- Twelve a year, six on each drone: four carry a rotor's speed controller, two carry a folding leg's actuator.
- Datum: the plate's middle, x along an 18 mm tube above it.
- Above: two clamps on that tube, at x = ±28 mm, each 30 mm wide with two M3 screws 24 mm apart. The screws come from below. The tube's underside is 2 mm above the plate.
- Below, first use: a controller of 47 x 28 x 13 mm and 28 g, held by two cable ties 2.5 mm wide.
- Below, second use: an actuator with four M3 threads on 32 x 14 mm, screwed from above.
- Worst load: a landing pushes the actuator up with about 100 N, 12 mm outboard of the middle.
- Every gram counts, as most of them sit near the arm tips.

One pattern for both jobs means a single part number and a single spare. It is a flat blank of 66 x 32 x 1.5 mm in 6061-T6, cut by laser.

The outer four holes, on 56 x 24 mm, take the clamp screws. Their heads leave 50 mm between them, enough for the 47 mm controller. The inner four, on 32 x 14 mm, take the actuator.

Landing is the case that sizes it. The outboard clamp takes 50 + 100 x 12 / 56 = 71.4 N, which bends the plate by 71.4 x 12 = 857 N mm at the inner holes. Beside the middle window only 16 mm of width is left, so the stress is at most 143 MPa, about half the alloy's yield.

Four notches, 4 mm wide and 1.5 mm deep, keep the ties from sliding along and leave a 29 mm waist, just wider than the controller. The middle window, 20 x 16 mm, saves weight.

The model, in CadQuery:

```python
"""Mount plate. Lies under a pair of clamps, and carries a speed controller or a retract."""

import cadquery as cq

M3_CLEAR = 3.4
PLATE = 1.5
CLAMP_PITCH = 24
CLAMP_SPAN = 56  # between the two clamps of a motor or of a retract
MOUNT_L, MOUNT_W, MOUNT_CORNER = 66, 32, 3
TIE_X, TIE_WAIST, TIE_NOTCH = 13, 29, 4
ARM_WINDOW = (20, 16)
RETRACT_HOLES = (32, 14)


def corners(width, height, x=0, y=0):
    """The four places of a rectangular pattern about x, y."""
    return [(x + i * width / 2, y + j * height / 2) for i in (-1, 1) for j in (-1, 1)]


MOUNT_HOLES = corners(CLAMP_SPAN, CLAMP_PITCH)

window = (
    cq.Workplane("XY")
    .box(*ARM_WINDOW, PLATE, centered=(True, True, False))
    .edges("|Z")
    .fillet(MOUNT_CORNER)
)

plate = (
    cq.Workplane("XY")
    .box(MOUNT_L, MOUNT_W, PLATE, centered=(True, True, False))
    .edges("|Z")
    .fillet(MOUNT_CORNER)
    .faces(">Z")
    .workplane(origin=(0, 0, PLATE))
    .pushPoints(MOUNT_HOLES + corners(*RETRACT_HOLES))
    .hole(M3_CLEAR)
    .pushPoints(corners(2 * TIE_X, TIE_WAIST + TIE_NOTCH))
    .rect(TIE_NOTCH, TIE_NOTCH)
    .cutThruAll()
    .cut(window)
)

result = plate
```
